A strapped-down battery and its load, 35 N together, must not slide on the smooth top deck of a quadcopter or rest on its screws. With x from the centre line and y toward the tail, the button heads are 5.7 mm across and 1.65 mm high at (±33.5, -46.1) and (±30.2, 28.5) mm; the deck has pairs of slanted slots with corners at (6.3, -50.5), (18, -39.5), (18, -30.5) and (6.3, -41.5), repeated twice at 23.3 mm, then at (4.3, 16.5), (13.3, 25), (13.3, 34) and (4.3, 25.5), repeated twice at 22.3 mm. These slots should stay open, the last pair feeds a fan, windows begin ahead of a V from (±18.5, -53) to (±11.5, -60) and ahead of another from (±5.5, -65.5) to (0, -70), and 2,000 pads are needed a year. The deck's edge comes in to x = ±24 from y = 10.5 to 18.5, then curves outward at 4 mm radius round (±28, 18.5); farther forward it has a hollow of 2 mm radius round (±25.5, -54).

Grip and a little height are all that is asked, so this is a flat piece of self-adhesive EPDM. At 2 mm it stands higher than the 1.65 mm screw heads, so even a wide pack rests on rubber.

One stroke of a steel-rule die cuts outline and slots together. The slots must match those in the deck anyway, and on a die they cost no extra work.

The pad is 54 mm wide at most and about 128 mm long. It stays inside the screw heads by 3.6 mm or more. Its pointed front fits between the deck's windows, so no rubber hangs over an opening. It has ten slots: the rear edge is notched and stops short of the last pair, which leaves the fan's inlet free. Corners have a radius of 2.5 mm, so they do not start to peel.

The pad lies wholly on the deck. With its corners at y = 17 and 28 set at x = ±24.5 it would hang over the edge by 0.5 mm for about 4 mm near y = 18.5, where it could catch and lift, and with its front edge at y = -52 the front corners would clear the deck's edge by only 0.1 mm, less than a hand can place it to. So those corners are at x = ±23, and the front edge is at y = -51, with its inner corners at (±17, -51); that leaves 1 mm of deck or more outside the rubber.

The part in FreeCAD (millimetres):

```python
"""Battery pad. Self-adhesive rubber. Its fine diamond grain comes with the sheet and is not drawn"""

import math
import FreeCAD as App
import Part
from FreeCAD import Vector

PAD_T = 2
BIG_SLOT, SMALL_SLOT = [(6.3, -50.5), (18, -39.5), (18, -30.5), (6.3, -41.5)], [(4.3, 16.5), (13.3, 25), (13.3, 34), (4.3, 25.5)]
BIG_SLOT_PITCH, SMALL_SLOT_PITCH, SLOT_R = 23.3, 22.3, 1.5
PAD_EDGE = [(17, -51), (27, -51), (27, -43), (21.5, -37), (21.5, 12), (23, 17), (23, 28), (17.5, 40), (17.5, 60), (12.5, 61.5)]  # 1 mm or more inside the deck's edge
PAD_OUTLINE, PAD_R, PAD_SMALL_ROWS = [(0, -68), *PAD_EDGE, (0, 52), *[(-x, y) for x, y in PAD_EDGE[::-1]]], 2.5, 2


def rounded(corners, radius):
    """A polygon with rounded corners."""
    points, arcs = [Vector(x, y, 0) for x, y in corners], []
    for k, point in enumerate(points):
        before = (point - points[k - 1]).normalize()
        after = (points[(k + 1) % len(points)] - point).normalize()
        half = before.getAngle(after) / 2
        setback = radius * math.tan(half)
        inward = (after - before).normalize()
        middle = point + inward * (radius / math.cos(half) - radius)
        arcs.append((point - before * setback, middle, point + after * setback))
    edges = []
    for arc, following in zip(arcs, arcs[1:] + arcs[:1]):
        edges += [Part.Arc(*arc).toShape(), Part.LineSegment(arc[2], following[0]).toShape()]
    return Part.Face(Part.Wire(edges))


def chevrons(small_rows):
    """The corners of the slanted slots in the battery deck."""
    return [[(side * x, y + row * pitch) for x, y in slot] for slot, pitch, rows in ((BIG_SLOT, BIG_SLOT_PITCH, 3), (SMALL_SLOT, SMALL_SLOT_PITCH, small_rows))
            for row in range(rows) for side in (1, -1)]


pad = rounded(PAD_OUTLINE, PAD_R).extrude(Vector(0, 0, PAD_T))
pad = pad.cut([rounded(slot, SLOT_R).extrude(Vector(0, 0, PAD_T)) for slot in chevrons(PAD_SMALL_ROWS)])

result = pad
Part.show(result)
```
